We need the side and rear wall of a walking robot's body, open above and below. Datum: body centre, y rearward, z from the hip servos' ears.

It stands on a plate at z −29.6 and carries a lid at z 7 (M3 at ±29, 101.5). Four hips fit it: axes (±99, 0) facing out, (±76, 125) turned 40° rearward. Each has a 12 mm wide tongue, z −2 to 5.6, 41 to 49.5 inboard, with a threaded cross hole at 45.5, z 2. It pushes inward with up to 40 N. Three leads pass below it. Plate screws: 45.5 inboard, ±11; also (±45.5, −72).

The nose's flank runs from (±54.1, −87) to (±42.1, −77).

Rear face, y 108: upright snap-in cut-outs, 28.2 × 11.2 at x 18, z −11, and 17.2 × 11.2 at x −18, z −3.5.

A battery box reaches z −10.6. Above it a plug, 15.5 wide, lies at x 0, y 12 to 24, z −6 to 2.

Four hips push on thin walls, so the load goes into posts. Each is 30 mm wide, 8.8 mm thick and as high as the frame; the walls between are 2.4 mm. It is a PLA print, made on its upper rim so that the cable gates open upward.

Each post has a pocket for the tongue. All its play, 0.4 mm, lies on the far side, so the cross screw draws the tongue hard against the cheek under its head. The pocket's floor is a vee, which prints without support. The gate below is 14 mm wide and flares outward, so the leads pass no sharp edge.

A 6 mm bulkhead joins the middle posts above the battery box. Its notch, 32 mm wide at the sill and 56 mm at the top, leaves room for finger and thumb at the plug. The sill is only 3.6 mm high, and is the frame's weak spot.

Holes 8.5 mm deep take brass inserts, ten below and two above.

The model, in CadQuery:

```python
"""Frame."""

import math
import cadquery as cq

CORNER_HIP_X, CORNER_HIP_Y, CORNER_HIP_ANGLE = 76, 125, 40
MIDDLE_HIP_X = 99
M3_CLEAR = 3.4
M3_HEAD_CLEAR = 6.2
INSERT_D = 4
INSERT_HOLE = 8.5
COLUMN_D = 9
PLAY = 0.2
WALL = 2.4
HOLDER_IN = -41
HOLDER_W = 30
HOLDER_T = 5.6
TONGUE_W = 12
TONGUE_BOTTOM = -2
PIN_X, PIN_Z, PIN_SEAT, PIN_L = -45.5, 2, 16.5, 25
FLOOR, SEAM = -29.6, 7
BODY_HALF_W, BODY_HALF_L = 50, 108
POST_OUT, POST_IN = HOLDER_IN - PLAY, -50
POST_SCREWS = [(PIN_X, 11), (PIN_X, -11)]
CABLE_GATE_W, CABLE_GATE_TOP, GATE_FLARE = 14, -8, 1.5
BULKHEAD_Y, BULKHEAD_T, BULKHEAD_BOTTOM, BULKHEAD_SILL, BULKHEAD_NOTCH = 13, 6, -10.2, -6.6, (32, 56)
WALL_SCREW = (BODY_HALF_W - COLUMN_D / 2, -72)
LID_SCREW = (29, 101.5)
NOSE_BACK = -77
SWITCH_AT, SWITCH_BODY = (18, -11), (28, 11, 13)
FUSE_AT, FUSE_BODY = (-18, -3.5), (17, 11, 11)


def polar(r, angle):
    return r * math.cos(math.radians(angle)), r * math.sin(math.radians(angle))


def both_sides(points):
    """A closed outline from its half at +x."""
    return [*points, *((-x, y) for x, y in reversed(points))]


def corner_point(u, v=None, y=None):
    """Plan position of a point u along the left front holder, and v across it or at a given y."""
    c, s = polar(1, CORNER_HIP_ANGLE)
    if v is None:
        v = (y + CORNER_HIP_Y + u * s) / c
    if u is None:
        u = (v * c - y - CORNER_HIP_Y) / s
    return CORNER_HIP_X + u * c + v * s, -CORNER_HIP_Y - u * s + v * c


def hip(x, y, angle):
    return cq.Location((x, y, 0), (0, 0, 1), angle)


HOLDERS = {
    "right front": (hip(-CORNER_HIP_X, -CORNER_HIP_Y, 180 + CORNER_HIP_ANGLE), 1),
    "right middle": (hip(-MIDDLE_HIP_X, 0, 180), 1),
    "right rear": (hip(-CORNER_HIP_X, CORNER_HIP_Y, 180 - CORNER_HIP_ANGLE), -1),
    "left front": (hip(CORNER_HIP_X, -CORNER_HIP_Y, -CORNER_HIP_ANGLE), -1),
    "left middle": (hip(MIDDLE_HIP_X, 0, 0), -1),
    "left rear": (hip(CORNER_HIP_X, CORNER_HIP_Y, CORNER_HIP_ANGLE), 1),
}
FRAME_LEGS = [leg for leg in HOLDERS if "front" not in leg]


def post_screws(legs):
    return [(HOLDERS[leg][0] * cq.Location((x, y, 0))).toTuple()[0][:2] for leg in legs for x, y in POST_SCREWS]


def pair(x, *ys):
    return [(i * x, y) for y in ys for i in (1, -1)]


def pin_axis(leg):
    """The cross screw's axis, with +z toward its head."""
    place, side = HOLDERS[leg]
    return place * cq.Location((PIN_X, 0, PIN_Z), (1, 0, 0), -90 * side)


FRAME_SCREWS = post_screws(FRAME_LEGS) + pair(*WALL_SCREW)


def post_cuts(leg):
    """What a hip post loses: the pocket for the tongue, the cable gate, and the cross screw's hole.

    The pocket has all its play on the far side: the screw draws the tongue hard against the cheek under its head."""
    place, hand = HOLDERS[leg]
    half, low = TONGUE_W / 2 + PLAY, TONGUE_BOTTOM - PLAY
    pocket = (  # its floor is a vee, which prints without support
        cq.Workplane("YZ", origin=(POST_IN - 4, -hand * PLAY, 0))
        .polyline(both_sides([(half - 4, low - 4), (half, low), (half, HOLDER_T + PLAY)]))
        .close()
        .extrude(POST_OUT - POST_IN + 5)
    )
    side = CABLE_GATE_W / 2
    gate = (  # its mouth is flared, so that the leads pass no sharp edge
        cq.Workplane(cq.Plane(origin=(0, 0, FLOOR), xDir=(0, -1, 0), normal=(0, 0, 1)))
        .polyline(both_sides([(side, POST_IN - 4), (side, POST_OUT - GATE_FLARE), (side + GATE_FLARE + 1, POST_OUT + 1)]))
        .close()
        .extrude(CABLE_GATE_TOP - FLOOR)
    )
    seat = cq.Workplane("XY", origin=(0, 0, PIN_SEAT))
    shank = seat.circle(M3_CLEAR / 2).extrude(-(PIN_L + 1.5))
    head = seat.circle(M3_HEAD_CLEAR / 2).extrude(10)
    return [
        pocket.val().moved(place),
        gate.val().moved(place),
        shank.union(head).val().moved(pin_axis(leg)),
    ]


def nose_skin(grow=0):
    """The nose's outer shape, upright to the seam."""
    facet, side = POST_OUT + grow, HOLDER_W / 2 + grow
    return (
        cq.Workplane("XY", origin=(0, 0, FLOOR))
        .polyline(both_sides([
            corner_point(facet, y=-BODY_HALF_L - grow),
            corner_point(facet, side),
            corner_point(None, side, NOSE_BACK + grow),
        ]))
        .close()
        .extrude(SEAM - FLOOR)
    )


front = corner_point(POST_OUT, HOLDER_W / 2)[1]


def outline(inset, facet):
    rear = corner_point(facet, y=inset - BODY_HALF_L)
    flank = rear[1] + (BODY_HALF_W - inset - rear[0]) / math.tan(math.radians(CORNER_HIP_ANGLE))
    return both_sides([(BODY_HALF_W - inset, front), (BODY_HALF_W - inset, -flank), (rear[0], -rear[1])])


height = SEAM - FLOOR
floor = cq.Workplane("XY", origin=(0, 0, FLOOR))

frame = (
    floor.polyline(outline(0, POST_OUT)).close().extrude(height)
    .cut(floor.polyline(outline(WALL, POST_IN)).close().extrude(height))
)
post = (
    cq.Workplane("XY")
    .box(POST_OUT - POST_IN, HOLDER_W, height, centered=(True, True, False))
    .translate(((POST_IN + POST_OUT) / 2, 0, FLOOR))
)
for leg in FRAME_LEGS:
    frame = frame.union(cq.Workplane(obj=post.val().moved(HOLDERS[leg][0])))
for x, y in pair(WALL_SCREW[0] - 0.5, WALL_SCREW[1]) + pair(*LID_SCREW):
    frame = frame.union(floor.moveTo(x, y).circle(COLUMN_D / 2).extrude(height))
frame = frame.cut(
    cq.Workplane("XY")
    .box(2 * BODY_HALF_W, 10, height, centered=(True, False, False))
    .translate((0, BODY_HALF_L, FLOOR))
)

# A bulkhead between the middle posts carries their legs' moment. The 6 V plug lies in its notch, with room for finger and thumb
sill, mouth = (w / 2 for w in BULKHEAD_NOTCH)
bulkhead = (
    cq.Workplane("XZ", origin=(0, BULKHEAD_Y, 0))
    .polyline(both_sides([(BODY_HALF_W, BULKHEAD_BOTTOM), (BODY_HALF_W, SEAM), (mouth, SEAM), (sill, BULKHEAD_SILL)]))
    .close()
    .extrude(-BULKHEAD_T)
)
frame = frame.union(bulkhead).cut(nose_skin(PLAY))

boss = cq.Workplane("XY", origin=(0, 0, PIN_SEAT)).circle(M3_HEAD_CLEAR / 2 + 0.2).extrude(-6)
for leg in FRAME_LEGS:
    frame = frame.union(cq.Workplane(obj=boss.val().moved(pin_axis(leg))))
for leg in FRAME_LEGS:
    for tool in post_cuts(leg):
        frame = frame.cut(cq.Workplane(obj=tool))

frame = frame.cut(floor.pushPoints(FRAME_SCREWS).circle(INSERT_D / 2).extrude(INSERT_HOLE))
frame = frame.cut(
    cq.Workplane("XY", origin=(0, 0, SEAM)).pushPoints(pair(*LID_SCREW)).circle(INSERT_D / 2).extrude(-INSERT_HOLE)
)

# Cut-outs for the snap-in switch and fuse holder
for (x, z), (w, h, depth) in ((SWITCH_AT, SWITCH_BODY), (FUSE_AT, FUSE_BODY)):
    frame = frame.cut(
        cq.Workplane("XY").box(h + PLAY, depth, w + PLAY).translate((x, BODY_HALF_L - depth / 2, z))
    )

result = frame
```
